Three of these hold a motor's laminated core up against the carriage; we need 1,500 a year. With the core's back as datum, the core has a slot with a 7.2 mm opening between lips 2 mm thick, and below them a room 11.6 mm wide, 2.8 mm deep and 30 mm long. The carriage's keel, up to 20 mm wide, lies on the back and has a matching groove 7.2 mm wide and 2 mm deep. An M4 screw comes down through the keel and ends 4 mm below the core's back. Magnets pull each key's share of the core down with 230 N, and thrust adds up to 100 N along the carriage. The core must be drawn hard onto the keel to pass its heat. The slot is open only at the core's sides.

A T-nut that slides in from the side suits a slot open only there. The head, 11 × 2.5 mm, runs the core's full 30 mm, so every lamination is held. It bears on about 1.9 mm of lip each side: at about 4 kN of screw tension, 4,000/(2 × 1.9 × 30) = 35 MPa.

The 7 mm stem stands 1.5 mm above the core in the 2 mm groove. The 0.5 mm left over means that the screw closes core on keel, never key on keel. The stem also keys the core against thrust, with 0.1 mm a side, and is 19 mm long to stay within the keel's full width.

The tapped hole goes right through and gives the screw 5.5 mm of thread. C45 carries the screw's full tightening load over that length. The key is milled from bar, tumbled and blackened.

CAD program (FreeCAD, mm):

```python
"""Core key. z = 0 bears under the lips of the core's T-slot."""

import FreeCAD as App
import Part
from FreeCAD import Vector

KEEL_W = 20
LAM_T, LAM_COUNT = 0.5, 60
CORE_W = LAM_T * LAM_COUNT
KEY_STEM = 7
KEY_HEAD = (11, 2.5)
KEY_LIP = 2
KEY_PROUD = 1.5
KEY_STEM_L = KEEL_W - 1

head = Part.makeBox(KEY_HEAD[0], CORE_W, KEY_HEAD[1],
                    Vector(-KEY_HEAD[0] / 2, -CORE_W / 2, -KEY_HEAD[1]))
stem = Part.makeBox(KEY_STEM, KEY_STEM_L, KEY_LIP + KEY_PROUD,
                    Vector(-KEY_STEM / 2, -KEY_STEM_L / 2, 0))
hole = Part.makeCylinder(4 / 2, KEY_HEAD[1] + KEY_LIP + KEY_PROUD + 2,
                         Vector(0, 0, -KEY_HEAD[1] - 1))
key = head.fuse(stem).cut(hole).removeSplitter()

result = key
Part.show(result)
```
